We need the sliding block that ends a robot's swivel 1° past each end of a full turn, at 181° either way from the middle. It runs in a straight trough 35.6 mm wide, 28 deep and 256 long, centred 214 mm from the swivel axis. Heights count from the trough floor. A plate covers the mouth from 28 to 36, with a slot 25.5 wide along the trough. The turret's dog, 40 wide, passes with its lower face at 40; the turret's underside is at 53. Behind each end of the block stands a tube 20 in diameter and 66 long, its axis at 14, tipped with a 6 mm buffer that meets the trough's end. In an overrun the dog pushes with about 37 kN while a tube folds. The block lives dry and greasy, and is replaced after such a blow. 1,500 a year.

The block needs a foot that slides under the plate and a tongue that meets the dog. The foot is 35 x 58 mm and 27.7 high, which leaves 0.3 under the plate. The tongue is 24 x 26 and rises to 50, so it overlaps the dog by 10 and clears the turret by 3.

Travel must be half the dog, half the tongue and 4 mm: 20 + 13 + 4 = 37. With tube and buffer taking 72 of the 128 mm to the trough's end, each tube has to start 19 from the middle. So the sockets are 10 deep in the 58 mm foot, bored 20.12 for a glued fit.

The dog pushes about 17.3 above the tongue's root: 37,000 × 17.3 / (24 × 26² / 6) = 237 MPa. C45 yields above 300 and mild steel near 235, so it is C45, sawn from flat bar. Tongue and sockets are milled, and the block is blackened.

CAD program (CadQuery, mm):

```python
"""Swivel stop. The trough runs along y, and its floor lies at z = 115."""

import cadquery as cq

LEAD_IN = 0.5
WIDE_PLAY = 0.12  # added to the tube's diameter, as room for the glue
STOP_FLOOR = 115
STOP_MOUTH = 143
STOP_TOP = 165
STOP_FOOT = (35, 58)
STOP_TONGUE = (24, 26)
STOP_PLAY = 0.3
CRUSH_TUBE = (16, 20, 66)
CRUSH_SOCKET = 10
CRUSH_AT = (0, (STOP_FLOOR + STOP_MOUTH) / 2)

STOP_SHOULDER = STOP_MOUTH - STOP_PLAY

stop = (
    cq.Workplane("XY", origin=(0, 0, STOP_FLOOR))
    .rect(*STOP_FOOT)
    .extrude(STOP_SHOULDER - STOP_FLOOR)
    .copyWorkplane(cq.Workplane("XY", origin=(0, 0, STOP_SHOULDER)))
    .rect(*STOP_TONGUE)
    .extrude(STOP_TOP - STOP_SHOULDER)
)

# tube socket
for side in (-1, 1):
    socket = (
        cq.Workplane("XZ", origin=(0, side * STOP_FOOT[1] / 2, 0))
        .center(*CRUSH_AT)
        .circle((CRUSH_TUBE[1] + WIDE_PLAY) / 2)
        .extrude(side * CRUSH_SOCKET)
    )
    stop = stop.cut(socket)

stop = stop.faces("<Y or >Y").edges("%CIRCLE").chamfer(LEAD_IN)

result = stop
```
